A 34 kg benchtop instrument has two hand recesses for lifting in the sides of its floor. Over each sits a bracket that takes the fingers' force and keeps them out of the mains bay above. Distances run inward from the housing wall's inner face, along the wall from the recess's middle, and up from the bench.
- The floor's top is at 11 mm. The recess cuts it back to 21 mm from the wall, over a length of 120 mm.
- Two M4 screws with 10 mm spacers stand on the floor, 29 mm from the wall, 45 mm to either side of the middle.
- The floor is earthed steel, painted on both faces. The screws' heads lie under it.
- An M4 screw comes through the housing wall at the middle, 77 mm up. Nobody can reach behind it by then.
- A post's face is 59 mm from the middle, toward the back.
- Lifting force per side: at most 34 x 9.81 / 2 = 167 N upward.
- One design for both sides, 400 a year.

One folded angle does three jobs: roof, handhold and fixing for the housing. It is 2 mm DC01 steel, laser cut, bent once and zinc plated.

The level leg lies on the spacers, 21 mm above the bench, so fingers have room under it. It reaches 37 mm in from the wall and so overlaps the floor by 16 mm. The slot left between them is 10 mm high, less than a 12 mm test finger.

If the fingers press right at the wall, the lever to the screws is 29 mm. Across the two screw holes 107 mm of width remain: 167 x 29 / (107 x 2² / 6) = 68 MPa, about half of what this mild steel bears before it yields.

The upright leg rises to 87 mm and holds a clinch nut for the housing's screw, since no hand can hold a loose one. The bracket is 116 mm long, which clears the post by 1 mm. It is symmetrical, so it fits either side.

Plain screws and spacers would bear on paint, and nothing would surely earth the bracket. A mains wire that comes loose could then make it live, and with it the head of the housing's screw outside. So each of the two floor screws has a toothed M4 washer under its head, which cuts through the paint. The screw leads on to its nut, which sits on the bracket's bare zinc. Washer, floor, spacer and bracket take 0.6 + 2 + 10 + 2 = 14.6 mm, so a screw 20 mm long still fills a lock nut 5 mm high.

The part in build123d (millimetres):

```python
"""Side bracket. Roofs the lifting recess, so that no finger gets into the mains bay, and takes the housing's side screw.
x runs outward from the instrument's middle, with the housing wall's inner face at x = 205; y counts from the recess's middle, z from the bench."""

from build123d import *

def grid(x, y, dx, dy):
    return sorted({(x + i * dx / 2, y + j * dy / 2) for i in (-1, 1) for j in (-1, 1)})


HALF = 210
WALL = 5
SIDE_BOLT = (182, 77)
BASE_T = 2
INNER = HALF - WALL
HOLD_Z = 21
HOLD_HALF = 60
BRACKET_BOLTS = grid(176, 0, 0, 90)
CLEAR = {3: 3.4, 4: 4.5, 5: 5.5, 6: 6.6, 8: 8.4}
WAYS = {"+z": (0, 0, 0), "-z": (180, 0, 0), "+x": (0, 90, 0), "-x": (0, -90, 0), "+y": (-90, 0, 0), "-y": (90, 0, 0)}


def at(x, y, z, way="+z", turn=0):
    """A place whose z axis points that way."""
    return Location((x, y, z), WAYS[way]) * Rot(0, 0, turn)


def on(z, points, way="+z"):
    return [at(x, y, z, way) for x, y in points]


def rods(places, d, length):
    """Cylinders that run in from each place, against its z axis."""
    return [place * Solid.make_cylinder(d / 2, length, Plane.XY.offset(-length)) for place in places]


def cut(*tools):
    for tool in tools:
        add(tool, mode=Mode.SUBTRACT)


def make_flange(width, reach, height, t=BASE_T):
    """A strip that runs along +x to x = 0 and is bent up there, at a radius of one thickness."""
    with BuildPart() as flange:
        with BuildSketch(Plane.XZ) as side:
            Polygon((-reach, 0), (0, 0), (0, height), (-t, height), (-t, t), (-reach, t), align=None)
            fillet(side.vertices().sort_by_distance((0, 0, 0))[0], 2 * t)
            fillet(side.vertices().sort_by_distance((-t, t, 0))[0], t)
        extrude(amount=width / 2, both=True)
    return flange.part


with BuildPart() as bracket:
    add(at(INNER, 0, HOLD_Z) * make_flange(2 * HOLD_HALF - 4, 37, SIDE_BOLT[1] + 10 - HOLD_Z))
    cut(rods(on(HOLD_Z + BASE_T, BRACKET_BOLTS), CLEAR[4], BASE_T))  # these screws also earth it, by toothed washers under the floor
    cut(rods([at(INNER, 0, SIDE_BOLT[1], "+x")], 5.4, BASE_T))  # for a clinch nut

result = bracket.part
```
